Inside the forearm of a cable-driven prosthesis, this block doubles the wearer's 100 N pull: the cable, 1.5 mm thick, goes round its pulley, and the block draws a steel rope that closes the hand. From the pulley's centre, hand side positive, the pulley is 20 mm across, 5 mm thick and runs on a 4 mm pin; the rope, 1.5 mm thick, leaves on the centreline toward the hand from a crimped stop 5 mm across and 5 mm long, whose pulling face stands at 20 mm. The block slides 15 mm toward the elbow in a track 9.6 mm wide and 14.6 mm high, whose sides are open over the middle 11.6 mm of the height for the pulley. At the start, walls stand 25.5 mm from the pulley's centre toward the elbow and 28 mm toward the hand. The cable may go slack but must not leave its groove, and the rope is unhooked sideways, by hand, whenever the hand comes off. We build 40 a year.

Two falls of cable at 100 N put 200 N through the block. It is a PETG print, 9 by 14 mm in section for 0.3 mm of play a side, and lies on its side so that the pull runs along the layers.

A round pocket 5.6 mm high leaves a 4.2 mm cheek on each side of the pulley. Beside the pin the two cheeks have 42 mm² left, so the stress is about 5 MPa. The pin's hole is reamed for a press fit, and the pin is as long as the block is high, so the track shuts it in.

On the hand's side the pocket's wall stands 0.6 mm from the pulley. A slack cable can't slip through that gap.

The rope's stop drops sideways into a keyhole and pulls on a 4 mm wall. The slot through that wall is 1.3 mm wide, so the 1.5 mm rope clicks in and stays until it is pulled out.

The part in build123d (millimetres):

```python
"""Pulley block. The origin is the pulley's centre, and the hand lies toward -x. Hangs in one bight of the grip cable, and doubles its pull on the hand's link. The wall round the pulley keeps a slack cable in the groove."""

from build123d import *

GAP = 0.3  # sliding clearance of prints, a side
PRESS = 0.03  # interference of the pin in its reamed hole; the track also shuts it in
PIN_D = 4
PULLEY_D = 20
PULLEY_W = 5
BLOCK_ENDS = (-24, 5.5)
BLOCK_W = 9
BLOCK_H = 14
BLOCK_HOOK = -20
LINK_D = 1.5
LINK_STOP = (5, 5)


def block(x, y, z):
    """A box between two values on each axis."""
    return Solid.make_box(x[1] - x[0], y[1] - y[0], z[1] - z[0], Plane((x[0], y[0], z[0])))


def keyhole(wall):
    """The seat of one stop of the hand's link, whose wire leaves along +x through the wall. It is open toward +y, and the wire clicks through its narrow slot."""
    d, length = LINK_STOP
    with BuildPart() as room:
        for bore, slot, depth in ((d + 0.4, d + 0.4, -length - 0.5), (LINK_D + 0.5, LINK_D - 0.2, wall)):
            with BuildSketch(Plane.YZ):
                Circle(bore / 2)
                Rectangle(2 * d, slot, align=(Align.MIN, Align.CENTER))
            extrude(amount=depth)
    return room.part


with BuildPart() as clevis:
    add(block(BLOCK_ENDS, (-BLOCK_W / 2, BLOCK_W / 2), (-BLOCK_H / 2, BLOCK_H / 2)))
    chamfer(clevis.edges().filter_by(Axis.X), 0.4)
    Cylinder(PULLEY_D / 2 + 0.6, PULLEY_W + 2 * GAP, mode=Mode.SUBTRACT)
    Cylinder((PIN_D - PRESS) / 2, BLOCK_H, mode=Mode.SUBTRACT)
    add(Pos(BLOCK_HOOK, 0) * Rot(Y=180) * keyhole(BLOCK_HOOK - BLOCK_ENDS[0]), mode=Mode.SUBTRACT)

result = clevis.part
```
